- What it does: stands on the wrist of a small robot arm and takes the pull of the link that keeps the gripper level.
- Datum: the wrist axis, x forward, z up, in mm.
- Link pin: an M3 screw at x 11, z 17.5, which must stand still in the post. Pull up to 2.4 N, rearward along the forearm; moment about the wrist 0.03 N m.
- Wrist pin: an M3 screw at 0, 0, entering from the side. The forearm turns on it, and it must hold in the post.
- Mount: two horizontal plates, each 3 thick, with a 3 high space between them from z −1.5 to 1.5. The upper plate's slot runs from x −4.6 to 7.1, the lower one's from −4.6 to 4.6; both are 3.2 wide.
- It is fitted from below, through the upper slot.
- Rocking would show as droop of the gripper. 400 a year.

Droop is the thing to prevent, and a tab in a slot with 0.2 mm of play would rock. So the post gets a foot, 3 mm high, that runs from 7 mm behind the axis to 11 mm ahead of it and is clamped between the two plates. It reaches 3.9 mm under the upper plate in front and lies 2.4 mm on the lower one behind, so the link's pull meets solid board at both ends.

From a 9 mm wide base the stem leans forward to the link pin, where a head of 5.4 mm radius surrounds the hole. At 10.8 mm across, the head still passes the upper slot. Just above the plates the stem is about 8 mm wide. The pull there gives 2.4 × 12 = 29 N mm, or about 1 MPa.

The link pin's hole is 3 mm, a snug fit. The wrist hole is 2.5 mm, so the screw forms its own thread. Laser-cut 3 mm MDF suits the slots.

The part in build123d (millimetres):

```python
"""Wrist post, drawn flat from the wrist axis: x forward, y up (the brief's z), thickness along z.
Its toe and its rear shoulder are clamped between the mount's two plates, so that it can't rock."""

from build123d import *

T = 3                                   # sheet
SNUG = 3
PILOT = 2.5
FRONT_PIVOT = (11, 17.5)
CHEEK_TAB, CHEEK_SHOULDER = 4.5, 7
POST_TOE = 11


def holes(d, *points):
    with Locations(*points):
        Circle(d / 2, mode=Mode.SUBTRACT)


top, lean = 1.5 * T, FRONT_PIVOT[0] / FRONT_PIVOT[1]
rise = FRONT_PIVOT[1] - top
with BuildPart() as part:
    with BuildSketch():
        Polygon((-CHEEK_TAB, -top), (CHEEK_TAB, -top), (CHEEK_TAB, top + 1), (3 + lean * rise, FRONT_PIVOT[1]),
                (-3 + lean * (rise + 2), FRONT_PIVOT[1]), (-CHEEK_TAB, top), align=None)
        with Locations(((POST_TOE - CHEEK_SHOULDER) / 2, 0)):
            Rectangle(POST_TOE + CHEEK_SHOULDER, T)
        with Locations(FRONT_PIVOT):
            Circle(5.4)
        holes(PILOT, (0, 0))
        holes(SNUG, FRONT_PIVOT)
    extrude(amount=T)

result = part.part
```
